Design the block that closes a drone's tail and holds two antennas, a buzzer and the battery wires. It must give in a crash and let the antennas be changed without cutting their plugs off.

Datum: centre line, midway between the frame plates, at the upper plate's rear end; y aft, z up.

- Two side frames, inner faces at x ±10, have openings from z -7.8 to 7.8, open forward and ending at y 6.0. Their rear corners are rounded, 4 mm above and 11 mm below. Ducts pass at x ±14.5.
- Plates: inner faces at z ±11.5; the lower ends at y -3.2.
- Antenna stems, 2.6 mm thick, start at (±2.8, 4.0, 0.9) and point 23° outward and 26° up. Each has a 1.2 mm coax with a 3.4 mm plug, and needs a loop 11 mm high inside.
- Buzzer: 9 x 4.2 mm, facing left at y -1.5, z 1.2.
- Two 2.3 mm battery wires enter from the front and rise behind the upper plate.

Volume is 2,000 a year.

Everything held here can be gripped by a soft material, so the block needs no screws. I mould it in TPU, which bends with the antennas in a crash and strips off the undercuts that do the gripping.

Its sides enter the frames' openings by 2 mm with 0.1 mm play, and stay inside the ducts' limit. The inside is a room 15 mm wide and 19.2 mm high, open to the front for the coax loops. A slide forms it, with 1° draft.

The right antenna's plug goes in through a hole in that side, the left one's through the buzzer's empty seat. The coax then slides aft along a 1.1 mm slit, and the 2.6 mm stem snaps through a 1.6 mm gap into a 2.4 mm socket. The frame on that side must be off for this, as its bar behind the opening blocks the coax's way aft. The buzzer pushes into an 8.7 mm seat whose edge closes over it. The battery wires rise through a slot 4.2 mm wide, which pinches the pair. The mould parts on the centre plane. A short horn stands on the back.

The model, in CadQuery:

```python
"""Tail mount.

The solid's origin is the brief's datum. The places of antennas, buzzer, keyhole, slits, horn and
lead slot are given from the drone's middle (y) and the ground (z): the datum lies at y 44.5, z 18.8 there.
"""

import math
import cadquery as cq

BUTTON_H = 1.3
PLATE_T, PLATE_GAP = 3, 23
DUCT_HUB_T, DUCT_SPOTFACE = 3.5, 0.5
BOTTOM_Z = BUTTON_H + DUCT_HUB_T - DUCT_SPOTFACE  # the craft stands on its motor screws
DECK_Z = BOTTOM_Z + PLATE_T
MID_Z = DECK_Z + PLATE_GAP / 2
CAGE_X = 10
TOP_REAR = 44.5
BOTTOM_REAR = 41.3
SEAT_W = PLATE_GAP / 2
CAGE_R = PLATE_GAP / 2 + PLATE_T
FINGER_W = 7.8
TAIL_BACK_U, TAIL_BACK_W, TAIL_SHOULDER_R, TAIL_HEEL_U = 8.7, 5.8, 8.7, -1.8
TAIL_BAND, TAIL_EYE_R, TAIL_EYE_W, TAIL_EYE_HEEL_U = 2.7, 4, 3.8, -5
MOUNT_FRONT_Y, MOUNT_PLUG_X, MOUNT_PLAY, MOUNT_DRAFT = 32, 12, 0.1, 1
ROOM_X, ROOM_W, ROOM_R, ROOM_BACK, CHEEK_X, CHEEK_W = 7.5, 9.6, 1.5, 2.3, 10.2, 6
LEAD_MOUTH_X, LEAD_SLOT_X, LEAD_SLOT_Y = 4.5, 2.1, (41, 47.5)  # the slot pinches the battery lead
ANTENNA_ROOT, ANTENNA_YAW, ANTENNA_PITCH = (2.8, 48.5, 19.7), 23, 26
SOCKET_X, SOCKET_H, SOCKET_L, SOCKET_BORE, SOCKET_GAP = 8.2, 5.6, 7.5, 2.4, 1.6
SLIT_W, SLIT_Z = 1.1, 21
HORN_ROOT, HORN_PITCH, HORN_D, HORN_L = (0, 50, 25.5), 42, 6, 8.5
KEYHOLE = [(42, 24.4), (45.4, 22.6), (44, 18.6), (40.6, 20.2)]  # y, z: passes an MMCX plug
BUZZER_D = 9
BUZZER_H = 4.2
BUZZER_Y = 43
BUZZER_Z = 20
BUZZER_GRIP = 0.15
BUZZER_LIP = 0.3
SIDES = (1, -1)


def polar(r, angle):
    return r * math.cos(math.radians(angle)), r * math.sin(math.radians(angle))


def aimed(origin, yaw, pitch):
    """A plane whose normal points aft, yawed toward +x and pitched up."""
    way = cq.Vector(*polar(math.cos(math.radians(pitch)), 90 - yaw), math.sin(math.radians(pitch)))
    across = cq.Vector(*polar(1, -yaw), 0)
    return cq.Plane(origin, across, way)


def rounded(width, height, radius, x=0):
    """A rectangle with round corners, its middle at x."""
    return cq.Sketch().push([(x, 0)]).rect(width, height).reset().vertices().fillet(radius)


TAIL_STEPS = (0, BOTTOM_REAR - TOP_REAR)


def tail_back(inset=0):
    """The tail's outer curve, closed well ahead of the block's front."""
    back = (
        cq.Workplane("YZ")
        .moveTo(-2 * CAGE_R, CAGE_R)
        .lineTo(TAIL_BACK_U - TAIL_SHOULDER_R, CAGE_R)
        .tangentArcPoint((TAIL_BACK_U, TAIL_BACK_W), relative=False)
        .tangentArcPoint((TAIL_HEEL_U, -CAGE_R), relative=False)
        .lineTo(-2 * CAGE_R, -CAGE_R)
        .close()
    )
    return back.offset2D(-inset) if inset else back


def tail_eye(grow=0):
    eye_u = TAIL_BACK_U - TAIL_BAND
    sweep_r = eye_u - TAIL_EYE_HEEL_U
    eye = (
        cq.Workplane("YZ")
        .moveTo(-2 * CAGE_R, FINGER_W)
        .lineTo(eye_u - TAIL_EYE_R, FINGER_W)
        .tangentArcPoint((eye_u, TAIL_EYE_W), relative=False)
        .lineTo(eye_u, sweep_r - FINGER_W)
        .tangentArcPoint((TAIL_EYE_HEEL_U, -FINGER_W), relative=False)
        .lineTo(-2 * CAGE_R, -FINGER_W)
        .close()
    )
    return eye.offset2D(grow) if grow else eye


MOUNT_AT = cq.Vector(0, TOP_REAR, MID_Z)


def antenna_plane(sx):
    x, y, z = ANTENNA_ROOT
    return aimed((sx * x, y, z), sx * ANTENNA_YAW, ANTENNA_PITCH)


def socket_plane(sx):
    """The mouth of an antenna's socket in the mount."""
    stem = antenna_plane(sx)
    return cq.Plane(stem.origin - MOUNT_AT + stem.zDir * SOCKET_L, stem.xDir, stem.zDir)


HORN = aimed(cq.Vector(*HORN_ROOT) - MOUNT_AT, 0, HORN_PITCH)
MOUNT_FRONT = MOUNT_FRONT_Y - TOP_REAR


def mount_room():
    """The hollow for coax and battery lead, open to the front, and the slot that the lead rises through."""
    front = cq.Workplane("XZ", origin=(0, MOUNT_FRONT, 0))
    room = (
        front.placeSketch(rounded(2 * ROOM_X, 2 * ROOM_W, ROOM_R))
        .extrude(-2 * CAGE_R, taper=MOUNT_DRAFT)
        .intersect(tail_back(ROOM_BACK).extrude(CAGE_X, both=True))
    )
    # hollows the right side; the left one seats the buzzer
    cheek = (
        cq.Workplane("XZ", origin=(0, MOUNT_FRONT, 0))
        .placeSketch(rounded(CHEEK_X, 2 * CHEEK_W, ROOM_R, -CHEEK_X / 2))
        .extrude(-2 * CAGE_R, taper=MOUNT_DRAFT)
        .intersect(tail_eye(-ROOM_R).extrude(MOUNT_PLUG_X, both=True))
    )
    throat, end = [y - TOP_REAR for y in LEAD_SLOT_Y]
    flank = [
        (LEAD_MOUTH_X, MOUNT_FRONT),
        (LEAD_SLOT_X + (end - throat) * math.tan(math.radians(MOUNT_DRAFT)), throat),
        (LEAD_SLOT_X, end),
    ]
    slot = (
        cq.Workplane("XY")
        .polyline(flank + [(-x, y) for x, y in flank[::-1]])
        .close()
        .extrude(2 * CAGE_R)
        .edges("|Z and >Y")
        .fillet(LEAD_SLOT_X - 0.3)
    )
    return room.union(cheek).union(slot)


root, way = antenna_plane(1).origin - MOUNT_AT, antenna_plane(1).zDir
side = cq.Plane((0, root.y, root.z), (0, way.y, way.z), (1, 0, 0))  # x runs along the antennas, as seen from the side
ridge = (
    cq.Workplane(side)
    .placeSketch(rounded(SOCKET_L + 0.3, SOCKET_H, 1.2, (SOCKET_L + 0.3) / 2))
    .extrude(SOCKET_X, both=True, taper=MOUNT_DRAFT)
)
for sx in SIDES:
    ridge = ridge.cut(cq.Workplane(socket_plane(sx)).rect(4 * CAGE_R, 4 * CAGE_R).extrude(2 * CAGE_R))

notches = []
for step, s in zip(TAIL_STEPS, SIDES):
    seat_w, brow = s * (SEAT_W - MOUNT_PLAY), step + 2 * PLATE_T
    notch = (
        cq.Workplane("YZ")
        .polyline([
            (step, seat_w),
            (step + 1.2, seat_w + s * 1.4),
            (brow, seat_w + s * 1.4),
            (brow, 2 * seat_w),
            (-3 * CAGE_R, 2 * seat_w),
            (-3 * CAGE_R, seat_w),
        ][::s])
        .close()
    )
    notches.append(cq.Face.makeFromWires(notch.val()))
section = cq.Face.makeFromWires(tail_back(2 * MOUNT_PLAY).val()).cut(*notches).Faces()[0].outerWire()
flank_section = section.offset2D(-CAGE_X * math.tan(math.radians(MOUNT_DRAFT)), "intersection")[0]
halves = [
    cq.Solid.makeLoft([section, flank_section.translate(cq.Vector(sx * CAGE_X, 0, 0))])
    for sx in SIDES
]

# grips the buzzer, and closes over its edge
buzzer_at = (MOUNT_PLUG_X, BUZZER_Y - TOP_REAR, BUZZER_Z - MID_Z)
seat = (
    cq.Workplane("YZ", origin=buzzer_at)
    .circle(BUZZER_D / 2 - BUZZER_GRIP)
    .extrude(-BUZZER_H)
    .edges(">X")
    .chamfer(BUZZER_LIP)
)

mount = (
    cq.Workplane(obj=halves[0])
    .union(halves[1])
    .union(tail_eye(-MOUNT_PLAY).extrude(MOUNT_PLUG_X, both=True))  # plugs into both cages
    .cut(cq.Workplane("XZ", origin=(0, MOUNT_FRONT, 0)).rect(4 * CAGE_R, 4 * CAGE_R).extrude(2 * CAGE_R))
    .union(ridge)
    .union(cq.Workplane(HORN).circle(HORN_D / 2).extrude(HORN_L))
    .cut(mount_room())
)
for sx in SIDES:  # an antenna's plug goes in by the hole in the side, its coax slides aft along the slit, and its stem snaps into the socket
    mouth = socket_plane(sx)
    bore = cq.Workplane(mouth).circle(SOCKET_BORE / 2).extrude(-SOCKET_L)
    gap = (
        cq.Workplane(cq.Plane(mouth.origin, mouth.zDir, mouth.zDir.cross(side.yDir)))
        .center(1 - (SOCKET_L - 1) / 2, 0)
        .rect(SOCKET_L - 1, SOCKET_GAP)
    )
    slit = cq.Workplane(
        "XY", origin=(sx * (MOUNT_PLUG_X + ROOM_X - 2) / 2, BUZZER_Y - TOP_REAR, SLIT_Z - MID_Z)
    ).box(
        MOUNT_PLUG_X - ROOM_X + 2,
        TOP_REAR + TAIL_BACK_U - ROOM_BACK - BUZZER_Y,
        SLIT_W,
        centered=(True, False, True),
    )
    mount = (
        mount.cut(bore)
        .cut(cq.Workplane(obj=cq.Solid.extrudeLinear(gap.val(), [], cq.Vector(sx * CAGE_X, 0, 0))))
        .cut(slit)
    )

mount = mount.cut(seat).cut(
    cq.Workplane("YZ", origin=buzzer_at).circle(BUZZER_D / 2 - 1.2).extrude(-(MOUNT_PLUG_X - ROOM_X + 1))
)

corners = [(y - TOP_REAR, z - MID_Z) for y, z in KEYHOLE[::-1]]
keyhole = cq.Sketch().polygon(corners + corners[:1]).vertices().fillet(0.6)
mount = mount.cut(
    cq.Workplane("YZ", origin=(-MOUNT_PLUG_X, 0, 0))
    .placeSketch(keyhole)
    .extrude(MOUNT_PLUG_X - ROOM_X + 1, taper=MOUNT_DRAFT)
)

result = mount
```
